Inside a robot's beam, a steel tube measuring 330 x 130 mm inside with 5 mm walls, this part stops the cross-section from leaning into a lozenge. A carriage on top twists the tube with up to 2 kN m when its overhanging arm brakes hard. Six stand along each beam, up to 1.12 m in from the nearer open end, and the tube may be drilled from outside. A bundle of nine cables and hoses, 44 mm across, runs lengthwise near the tube's middle and slants a little on its way. With 200 beams a year, 1200 are needed.

The twist sends a shear of 2 kN m/(2 x 335 x 135 mm²) = 22 N/mm round the tube, which is 7.4 kN along each long wall. A flat sheet would offer only its edge to weld to, over a metre inside. So I fold a pan from 3 mm S235, with a flange against each wall, and weld it from outside through holes in the tube.

The flanges are 24 mm high. Above the bend 18 mm is flat, enough for a 10 mm plug weld with 4 mm to spare on each side. Two plugs on a long wall take 3.7 kN each, about 47 MPa.

Outside, the pan measures 329.4 x 129.4 mm, so it slides into a tube of nominal size with 0.6 mm of play each way. But rolled tube may come 2 mm narrower and 1 mm lower, and there a pan of that size jams. So I have each batch of tube measured inside first, and its pans folded 0.6 mm under the least width and height. Its corners are open, which lets the four flanges fold and clears the tube's inner radii. Of three 80 mm windows, the middle one passes the 44 mm bundle and its slant; the outer two save weight. The cables sag between the pans and rest on the middle window's rim; as the beam shakes, the sharp edges of a plain cut could wear through a motor cable's sheath. So both edges of that window are rounded to 1 mm, while the sheet is still flat.

The model, in CadQuery:

```python
"""Diaphragm. A pan whose four flanges lie against the tube's walls; its corners are open."""

import cadquery as cq

BEAM_W = 340  # nominal; for each batch of tube, its least inside width plus both walls
BEAM_H = 140  # likewise its height
BEAM_WALL = 5
DIAPHRAGM_T, DIAPHRAGM_FLANGE, DIAPHRAGM_PLAY, DIAPHRAGM_WINDOW, DIAPHRAGM_PITCH = 3, 24, 0.3, 80, 104
DIAPHRAGM_RIM_R = 1  # on both edges of the middle window, where the cables rest


def folded(plane, half, t):
    """The section of a sheet with a flange at each end, half to either side, bent at an inside radius of t."""
    return (
        cq.Workplane(plane)
        .moveTo(-half, DIAPHRAGM_FLANGE)
        .lineTo(-half, 2 * t)
        .tangentArcPoint((-half + 2 * t, 0), relative=False)
        .lineTo(half - 2 * t, 0)
        .tangentArcPoint((half, 2 * t), relative=False)
        .lineTo(half, DIAPHRAGM_FLANGE)
        .lineTo(half - t, DIAPHRAGM_FLANGE)
        .lineTo(half - t, 2 * t)
        .tangentArcPoint((half - 2 * t, t), relative=False)
        .lineTo(-half + 2 * t, t)
        .tangentArcPoint((-half + t, 2 * t), relative=False)
        .lineTo(-half + t, DIAPHRAGM_FLANGE)
        .close()
    )


t = DIAPHRAGM_T
wide, high = (size / 2 - BEAM_WALL - DIAPHRAGM_PLAY for size in (BEAM_W, BEAM_H))

windows = (
    cq.Workplane("XY")
    .rarray(DIAPHRAGM_PITCH, 1, 3, 1)
    .circle(DIAPHRAGM_WINDOW / 2)
    .extrude(t + 0.5)
)  # the cables pass the middle one

pan = (
    folded("YZ", high, t)
    .extrude(wide - 3 * t, both=True)
    .union(folded("XZ", wide, t).extrude(high - 3 * t, both=True))
    .cut(windows)
)

result = (
    pan.edges("%CIRCLE")
    .filter(lambda e: abs(e.Center().x) < 1)
    .fillet(DIAPHRAGM_RIM_R)
)
```
